Each air cylinder needs a small blank marking surface on top, to be filled in after final test. It goes on flat anodised aluminium, centred across the width, behind the front edge. Measured from that edge, an 11 mm screw counterbore centred at 30 limits it to the rear. Switch grooves 5.6 wide, centred 38 either side of the middle, limit it sideways. Screw heads and switches must stay free. Greasy hands and shop dust will touch it; it carries no load. We need 5,000 a year.

Self-adhesive PET film resists grease better than paper, and a steel-rule die cuts it cheaply. The free strip ahead of the counterbore is about 24 mm deep. A label 13 mm along the cylinder and 20 mm across fits there with room to place it by hand. Corners of 0.5 mm radius give a fingernail less to lift than sharp ones. At 0.1 mm thick it adds nothing that matters to the height. The face stays blank for marking.

The part in CadQuery (millimetres):

```python
"""Label."""

import cadquery as cq

LABEL_L = 13
LABEL_W = 20
LABEL_T = 0.1
LABEL_R = 0.5

result = (
    cq.Workplane("XY")
    .rect(LABEL_L, LABEL_W)
    .extrude(LABEL_T)
    .edges("|Z")
    .fillet(LABEL_R)
)
```
